- Job: water-cooled bar holding five crucible pockets under a fixed 3 kW electron beam, in ultra-high vacuum; baked at 230 °C.
- Datum: centre of the rear end block's 28 x 20 mm face; x forward, z up.
- End block: mortise 22.05 x 14.05, corners R4, 5 deep.
- Two 6.35 mm water tubes arrive through it at y ±4.5, z 0; 6 L/min, 4 bar.
- A round-ended copper plug, 14.95 x 5.95 x 6.5 long, is available to close the front.
- Beam lands at x = 120.5; the bar then advances four steps of 25.4.
- Liners: 19.1 top, 14.2 bottom, 9.4 high, lifted with tweezers; each pocket at least 2 cm³.
- Rollers touch at z = -10; their flanges stand 1.5 higher, from y 9.6 to 12.4.
- Fixed cover at z = 10.5. The bar enters through a 35 mm bore.
- 40 a year.

The bar must carry 3 kW into water and still pass a 35 mm bore. I mill it from oxygen-free copper, which conducts well and brazes cleanly. A 28 x 20 section has a 34.4 mm diagonal.

Pockets 19.5 wide, 10 deep, with 15° walls hold 2.24 cm³. A 3 mm notch beside each admits tweezers. Two 5 mm passages run below all five, leaving 2.1 mm of copper under the pocket floors. If all the heat crossed one 157 mm² floor, that copper would drop about 100 °C.

The passages are gun-drilled from the nose. A slot joins them there, and the plug's seat leaves 5 mm of it for the water to turn. Slanted 4.5 mm holes link them to the tube sockets.

A 22 x 14 tenon locates the end block. The roller groove is 3 wide and 1.8 deep, flared at the nose to find the flanges. The nose's top edge is chamfered 1.5 to lead in under the cover.

CAD program (build123d, mm):

```python
"""Hearth."""

from math import cos, radians, sin, tan
from typing import NamedTuple
from build123d import *

def ring(diameter, count, start=0):
    angles = [radians(start + 360 * i / count) for i in range(count)]
    return [(diameter / 2 * cos(a), diameter / 2 * sin(a)) for a in angles]


PITCH = {3: 0.5, 4: 0.7, 5: 0.8, 6: 1, 12: 1}
CLEAR = {3: 3.4, 4: 4.5, 5: 5.5, 6: 6.6}
SUNK = 2.24  # a countersunk head, in thread diameters
SIDES = (-1, 1)
POCKETS, POCKET_PITCH = 5, 25.4
POCKET_D, POCKET_DEPTH, POCKET_WALL = 19.5, 10, 15  # 2.24 cm3, for a liner of 19.1 x 9.4
RIM_D, RIM_DEPTH = 22, 0.8
LIFT_D, LIFT_DEPTH, LIFT_AT = 3, 3.5, ring(18.8, 1, 225)[0]  # a notch for tweezers beside each liner
HEAD_X = 506.5  # the pocket at work
HEARTH_X, HEARTH_L, HEARTH_W, HEARTH_H = 386, 140, 28, 20  # passes a CF40 port of 35
POCKET_XS = [HEAD_X - HEARTH_X - i * POCKET_PITCH for i in range(POCKETS)]
NOSE_CHAMFER = 1.5  # leads in under the cover
TRACK_X, TRACK_Y, TRACK_W, TRACK_DEPTH, FLARE_L, FLARE = 1, 11, 3, 1.8, 4, 0.8  # groove for the rollers' flanges
WATER_Y, PASSAGE_X, PASSAGE_Z, PASSAGE_D = 4.5, 8, -5.4, 5
LINK_D, LINK_ANGLE, THROAT_L = 4.5, 20, 7  # from each tube down to its passage
TURN_L = 11.5
NOSE_SEAT = 6
NOSE_PLUG_L = 6.5
TENON_W, TENON_H, TENON_L, TENON_R = 22, 14, 4, 4  # locates the hearth in its end block
TUBE_SOCKET = 6.4
LEAD_IN = 0.5
DOWN = (0, 0, -1)
PX = (1, 0, 0)
MX = (-1, 0, 0)
BASE = (Align.CENTER, Align.CENTER, Align.MIN)


class Holes(NamedTuple):
    """Like holes: their mouths and the way in. A tapped hole's depth is that of its thread."""
    name: str
    places: list
    way: tuple
    d: float
    depth: float
    kind: str = "through"  # through or blind; flat, tapped, reamed, bored, chamfered or countersunk

    @property
    def core(self):
        return self.d - PITCH[self.d] if "tapped" in self.kind else self.d

    @property
    def core_depth(self):
        return self.depth + {"blind tapped": 2, "blind flat tapped": 1.5}.get(self.kind, 0) * PITCH.get(self.d, 0)

    @property
    def sink(self):
        if "chamfered" in self.kind:
            return self.d + 2 * LEAD_IN
        return SUNK * next(m for m in CLEAR if CLEAR[m] == self.d) if "countersunk" in self.kind else 0


def about(centre, places):
    return [(centre[0] + u, centre[1] + v) for u, v in places]


def drill(table):
    for h in table:
        with Locations(*[Plane(origin=p, z_dir=h.way) for p in h.places]):
            Cylinder(h.d / 2, h.depth, align=BASE, mode=Mode.SUBTRACT)
            if h.core_depth > h.depth:
                Cylinder(h.core / 2, h.core_depth, align=BASE, mode=Mode.SUBTRACT)
            if h.kind == "blind":  # the drill's point
                with Locations((0, 0, h.depth)):
                    Cone(h.d / 2, 0, 0.3 * h.d, align=BASE, mode=Mode.SUBTRACT)
            if h.sink:
                Cone(h.sink / 2, h.d / 2, (h.sink - h.d) / 2, align=BASE, mode=Mode.SUBTRACT)


def outline(*corners):
    """A polygon in the open sketch; a corner's third number is its radius."""
    Polygon(*[c[:2] for c in corners], align=None)
    for u, v, r in [c for c in corners if len(c) == 3]:
        fillet(vertices().sort_by_distance((u, v, 0))[0], r)


POCKET_FLOOR_D = POCKET_D - 2 * POCKET_DEPTH * tan(radians(POCKET_WALL))
LINK_WAY = (cos(radians(LINK_ANGLE)), 0, -sin(radians(LINK_ANGLE)))
LINK_Z = TENON_L / 2 * tan(radians(LINK_ANGLE))  # the drill passes the middle of the tube's socket
PASSAGES = Holes("water passages", [(HEARTH_L, s * WATER_Y, PASSAGE_Z) for s in SIDES], MX, PASSAGE_D, HEARTH_L - PASSAGE_X, "blind")
HEARTH_HOLES = [
    Holes("tweezer notches", [(x + LIFT_AT[0], LIFT_AT[1], HEARTH_H / 2) for x in POCKET_XS], DOWN, LIFT_D, LIFT_DEPTH, "blind flat"),
    Holes("tube sockets", [(-TENON_L, s * WATER_Y, 0) for s in SIDES], PX, TUBE_SOCKET, TENON_L, "blind flat")]
DUCTS = [
    Holes("links", [(-TENON_L, s * WATER_Y, LINK_Z) for s in SIDES], LINK_WAY, LINK_D, (PASSAGE_Z - LINK_Z) / LINK_WAY[2], "blind"),
    Holes("throats", [(-TENON_L, s * WATER_Y, 0) for s in SIDES], PX, LINK_D, THROAT_L, "blind")]


def track(width, start, beyond=0):
    """The corners of the groove under the hearth, from its middle line; it flares at the nose."""
    side = [(start, width / 2), (HEARTH_L - FLARE_L, width / 2), (HEARTH_L + beyond, width / 2 + FLARE * (1 + beyond / FLARE_L))]
    return [(x, -y) for x, y in side] + side[::-1]


with BuildPart() as part:
    Box(HEARTH_L, HEARTH_W, HEARTH_H, align=(Align.MIN, Align.CENTER, Align.CENTER))
    chamfer(part.edges().group_by(Axis.X)[-1].sort_by(Axis.Z)[-1], NOSE_CHAMFER)
    with BuildSketch(Plane.YZ):
        RectangleRounded(TENON_W, TENON_H, TENON_R)
    extrude(amount=-TENON_L)
    with Locations(*[(x, 0, HEARTH_H / 2 - RIM_DEPTH) for x in POCKET_XS]):
        Cylinder(RIM_D / 2, RIM_DEPTH, align=BASE, mode=Mode.SUBTRACT)
        Cone(POCKET_FLOOR_D / 2, POCKET_D / 2, POCKET_DEPTH, align=(Align.CENTER, Align.CENTER, Align.MAX), mode=Mode.SUBTRACT)
    with BuildSketch(Plane.XY.offset(-HEARTH_H / 2)):
        outline(*about((0, TRACK_Y), track(TRACK_W, TRACK_X)))
    extrude(amount=TRACK_DEPTH, mode=Mode.SUBTRACT)
    for width, depth in ((NOSE_SEAT, NOSE_PLUG_L), (PASSAGE_D, TURN_L)):
        with BuildSketch(Plane.YZ.offset(HEARTH_L)), Locations((0, PASSAGE_Z)):
            SlotCenterToCenter(2 * WATER_Y, width)
        extrude(amount=-depth, mode=Mode.SUBTRACT)
    drill([PASSAGES, *HEARTH_HOLES, *DUCTS])

result = part.part
```
